A wiring opening in the front of a steel control cabinet has mains behind it and needs a removable cover. The same cover carries two tabs for a side guard.

Datum: cabinet floor, mid-width, on the front face.

Requirements:
- The opening is 250 mm wide, from z = 37 to 327. The front is 300 mm wide.
- M4 nuts wait at x = ±138, z = 40, 160 and 280.
- Panel instruments begin at z = 381.
- Two steel tabs, 46 mm high and 3 mm thick, lie on the cover's front from x = 109 outwards past the right edge. They cover z = 90 to 136 and z = 303 to 349. A guard may pull 50 N on each, 24 mm outside the edge.
- An earth wire must reach the cover from inside.
- It comes off for service with a hand tool. Yearly need: 30.

The upper tab sets the height. It ends at z = 349, so the cover runs from z = 12 to 355, which also laps the opening by 25 mm or more all round. Its width is the cabinet's 300 mm.

That leaves 75 mm of sheet above the top screws, just where the upper tab pulls. A lip folded forward along the top edge stiffens it. The lip's tip stands 10 mm in front of the cabinet's face, and its corners are rounded to 3 mm for hands.

The cover is 1.5 mm DC01 sheet, which takes spot welds well. It is cut by laser and folded once. The tabs are welded on before powder coating, so the paint covers the joints.

Six 5 mm holes give the M4 screws some play. The earth stud sits inside the opening's outline, at x = −101, so its wire reaches it from behind. Powder insulates, so a 12 mm circle around the stud is masked on the cover's back, and the wire's terminal sits on bare steel.

CAD program (CadQuery, mm):

```python
"""Cabinet cover. The brief's datum lies at x = 31, y = 222, z = 0 here, and -Y points forward, out of the cabinet."""

import cadquery as cq

PLATE_R = 3
SHEET = 1.52
CAB_X = (-119, 181)
CAB_Y = (222, 337)
CAB_MID = sum(CAB_X) / 2
DOOR_Z = (12, 355)
DOOR_LIP = 10
DOOR_Y = CAB_Y[0] - SHEET
DOOR_FIXING = [(x, z) for x in (CAB_X[0] + 12, CAB_X[1] - 12) for z in (40, 160, 280)]
DOOR_FIXING_D = 5
DOOR_STUD = (-70, 90)  # earth stud, one wire on each
DOOR_STUD_D = 4

cover = (
    cq.Workplane("YZ")
    .workplane(offset=CAB_X[0])
    .polyline([
        (DOOR_Y, DOOR_Z[0]),
        (CAB_Y[0], DOOR_Z[0]),
        (CAB_Y[0], DOOR_Z[1]),
        (CAB_Y[0] - DOOR_LIP, DOOR_Z[1]),
        (CAB_Y[0] - DOOR_LIP, DOOR_Z[1] - SHEET),
        (DOOR_Y, DOOR_Z[1] - SHEET),
    ])
    .close()
    .extrude(CAB_X[1] - CAB_X[0])
)

# Sheet of thickness t, with an inside radius of t at the square corner
cover = cover.edges(cq.selectors.NearestToPointSelector((CAB_MID, DOOR_Y, DOOR_Z[1] - SHEET))).fillet(SHEET)
cover = cover.edges("|X and >Y and >Z").fillet(2 * SHEET)
cover = cover.edges("|Z and <Y").fillet(PLATE_R)

holes = (
    cq.Workplane("XZ", origin=(0, CAB_Y[0], 0))
    .pushPoints(DOOR_FIXING)
    .circle(DOOR_FIXING_D / 2)
    .pushPoints([DOOR_STUD])
    .circle(DOOR_STUD_D / 2)
    .extrude(SHEET)
)

result = cover.cut(holes)
```
